This is the closed housing of a small 12 V wiper motor. It locates the magnets and the armature's rear bearing, and its wall is part of the magnetic circuit. Depths are from the face of the gearbox that it bolts to.

- Gearbox spigot: 56.94 mm diameter, 7 mm long. A 57 × 1.5 mm O-ring lies round its root.
- Two M4 threaded holes on a diagonal, 23 mm to one side and 28.5 mm up from the axis, and the reverse.
- Steel lining with the magnets: 56.9 mm outside, from 8 to 54 mm deep. It needs a straight bore.
- Rear bush: 18.06 mm outside with a 0.3 mm lead-in at each end, a press fit, from 61.5 to 68 mm deep. The shaft's end reaches 71.5 mm.
- Magnetic flux: 0.33 mWb passes each way round. The lining offers 55 mm² of iron; keep the field under 1.7 T.
- Spray, salt, IP54.
- 200,000 a year.

The can must carry flux, centre two parts on one axis and keep water out. Deep drawing in soft steel DC01 does this without a seam; black paint protects it.

Flux sets the wall. At 1.7 T, 0.33 mWb needs about 195 mm², and the lining gives 55. Over the can's 62 mm of length that calls for about 2.3 mm. I take 2.5 mm: 155 mm² of its own, and 1.6 T.

The outside is 62 mm, so the bore is 57 mm and slips over the spigot. It stays straight to 54 mm, where the end's corner begins. In the closed end a stepped boss with an 18 mm bore grips the bush; its floor is at 69 mm, 1 mm beyond the bush. The floor's corner has a 0.8 mm radius, which the bush, with its 0.3 mm lead-in, would meet about 0.5 mm too soon if the floor were at 68 mm. With the deeper floor the radius begins at 68.2 mm, clear of the bush. A stop on the press tool, not the floor, sets the bush's depth. A smaller nub beyond it, 75 mm deep inside, leaves 3.5 mm for the shaft's end.

The mouth turns out into a flange with two ears, pierced 4.5 mm for the screws. Its inside corner has a 3.3 mm radius, which drawing needs anyway and which makes room for the O-ring.

The part in FreeCAD (millimetres):

```python
"""Can. z runs along the armature toward the closed end; the gearbox's face, where depths start, is at z = 68."""

import math

import FreeCAD as App
import Part
from FreeCAD import Vector

FLANGE_X = -68
FLANGE_R = 33.5
CAN_SCREW, CAN_EAR_R, CAN_HOLE = (28.5, 23), 4.5, 4.5
CAN_R, CAN_T, CAN_END, CAN_BOSS, CAN_NUB = 31, 2.5, 130, (11.5, 139.5), (6.5, 145.5)  # wall and flux ring are the magnets' yoke; the boss's floor lies 1 mm beyond the bush, whose end so clears the corner's radius
CAN_SCREWS = [(side * CAN_SCREW[1], side * CAN_SCREW[0]) for side in (1, -1)]

Z_AXIS = Vector(0, 0, 1)


def rounded(*corners):
    """A polygon; a third number rounds that corner. The last corner stays sharp."""
    points = [Vector(c[0], c[1], 0) for c in corners]
    edges = []
    here = points[-1]
    for i, corner in enumerate(corners):
        point = points[i]
        if len(corner) == 3:
            r = corner[2]
            back = (points[i - 1] - point).normalize()
            ahead = (points[(i + 1) % len(points)] - point).normalize()
            half = back.getAngle(ahead) / 2
            start = point + back * (r / math.tan(half))
            end = point + ahead * (r / math.tan(half))
            middle = point + (back + ahead).normalize() * (r / math.sin(half) - r)
            edges.append(Part.makeLine(here, start))
            edges.append(Part.Arc(start, middle, end).toShape())
            here = end
        else:
            edges.append(Part.makeLine(here, point))
            here = point
    return Part.Face(Part.Wire(edges))


def turned(*corners):
    """A body of revolution about z from its (r, z) corners."""
    profile = rounded(*corners).rotated(Vector(), Vector(1, 0, 0), 90)
    return profile.revolve(Vector(), Z_AXIS, 360)


def flange_outline(r, ear_r, height):
    """The can's flange, seen along the armature."""
    y, z = CAN_SCREW
    base = Vector(0, 0, -FLANGE_X - 1)
    ear = rounded(
        (0, 0), (z + ear_r, 0), (z + ear_r, y + ear_r, ear_r), (0, r)
    ).extrude(Vector(0, 0, height)).translated(base)
    # the turn hides the cylinder's seam inside an ear
    disc = Part.makeCylinder(r, height, base).rotated(Vector(), Z_AXIS, 60)
    return disc.multiFuse([ear, ear.rotated(Vector(), Z_AXIS, 180)])


def can_room(depth, flange=45):
    """What the can encloses, that deep under its outer face, with a slab over its flange."""
    (boss_r, boss_z), (nub_r, nub_z), face = CAN_BOSS, CAN_NUB, CAN_T - FLANGE_X - depth
    return turned((0, face - 5), (flange, face - 5), (flange, face), (CAN_R - depth, face, 0.8 + depth),
                  (CAN_R - depth, CAN_END - depth, 8 - depth), (boss_r - depth, CAN_END - depth, 0.8 + depth),
                  (boss_r - depth, boss_z - depth, 3.3 - depth), (nub_r - depth, boss_z - depth, 0.8 + depth),
                  (nub_r - 0.5 - depth, nub_z - depth, 4 - depth), (0, nub_z - depth))


screw_holes = [
    Part.makeCylinder(CAN_HOLE / 2, 100, Vector(x, y, -FLANGE_X - 1))
    for x, y in CAN_SCREWS
]

can = (
    can_room(0)
    .cut(can_room(CAN_T))
    .common(flange_outline(FLANGE_R + 0.5, CAN_EAR_R + 0.5, 100))
    .cut(screw_holes)
    .removeSplitter()
)

result = can
Part.show(result)
```
